We need a tip that can both push and pull the rubber stopper of a dental cartridge. It goes on the end of a 3.9 mm rod, tapped M2.5 x 0.45 to a depth of 4.9 mm and drilled to 6.25. The rod's end face is the datum.

Pushing takes up to 60 N; pulling takes up to 30 N on a stopper that sticks. The glass bore round the stopper is 6.85 mm. A light push of the thumb must set the tip in the rubber.

For loading, the rod draws the tip back into a cup in a sliding sleeve, 6.0 mm across and 7.5 mm deep with a 4.0 mm hole in its floor. The tip must pull the sleeve by that floor and disappear in the cup, so that nobody is pricked.

It blunts in time, so the service bench must be able to change it. Steam at 134 °C. Quantity 10,000 a year, plus spares.

Pushing and pulling need different faces. A 5.2 mm collar, 1.3 mm thick, pushes on the rubber. It passes the glass with 0.8 mm a side and overlaps the cup's 4.0 mm hole by 0.6 mm a side, so it also draws the sleeve. Ahead of it a 1.4 mm stem carries a head with two barbs, 3 mm across. The whole stands 7.3 mm out, 0.2 mm less than the cup's depth.

Four ground facets meet in a point and two cutting edges. They leave 2.2 mm² behind the barbs to hold the rubber, a hold that has to be tested. The stem sees 30 / 1.54 = 19 MPa.

The material is 420, turned and hardened to 50 HRC to keep its edge; the facets are ground afterwards. The M2.5 shank is 4 mm long, with a relief behind the collar so that it locks on the rod's face and can be unscrewed.

The part in CadQuery (millimetres):

```python
"""Harpoon. Its axis is z, with the point toward -z. z = 0 is the collar's front face; the rod's end face is at z = 1.3."""

from math import cos, radians, sin, tan
import cadquery as cq

EDGE = 0.2  # edge break
LEAD = 0.35
RELIEF_W = 1
SHANK_D = 2.5
SHANK_L = 4
SHANK_RELIEF_D = 1.9
COLLAR_D, COLLAR_L = 5.2, 1.3
STEM_D, STEM_L, BARB_D, POINT_L, POINT_ANGLE = 1.4, 3, 3, 3, 56
BEVEL = 40  # of each facet; leaves 2.2 mm2 behind the barbs to draw the stopper


def turned(*corners):
    """A body of revolution about z through corners (diameter, z)."""
    return (
        cq.Workplane("XZ")
        .polyline([(d / 2, z) for d, z in corners])
        .close()
        .revolve(360, (0, 0, 0), (0, 1, 0))
    )


tip, relief, end = -STEM_L - POINT_L, COLLAR_L + RELIEF_W, COLLAR_L + SHANK_L

point = turned((0, tip - EDGE), (BARB_D, tip - EDGE), (BARB_D, -STEM_L), (0, -STEM_L))
half_angle, slope = radians(POINT_ANGLE / 2), tan(radians(BEVEL))
for side in (1, -1):  # four ground facets meet in two cutting edges and the point
    for face in (1, -1):
        outward = (side * slope * cos(half_angle), face, -slope * sin(half_angle))
        facet = cq.Plane(origin=(0, 0, tip), normal=outward)
        point = point.cut(cq.Workplane(facet).rect(20, 20).extrude(10))

harpoon = (
    turned((0, -STEM_L), (STEM_D, -STEM_L), (STEM_D, 0), (COLLAR_D, 0), (COLLAR_D, COLLAR_L), (SHANK_RELIEF_D, COLLAR_L),
           (SHANK_RELIEF_D, relief), (SHANK_D, relief), (SHANK_D, end), (0, end))
    .faces(">Z").edges().chamfer(LEAD)
    .edges(cq.selectors.RadiusNthSelector(-1)).fillet(EDGE)
    .union(point)
)

result = harpoon
```
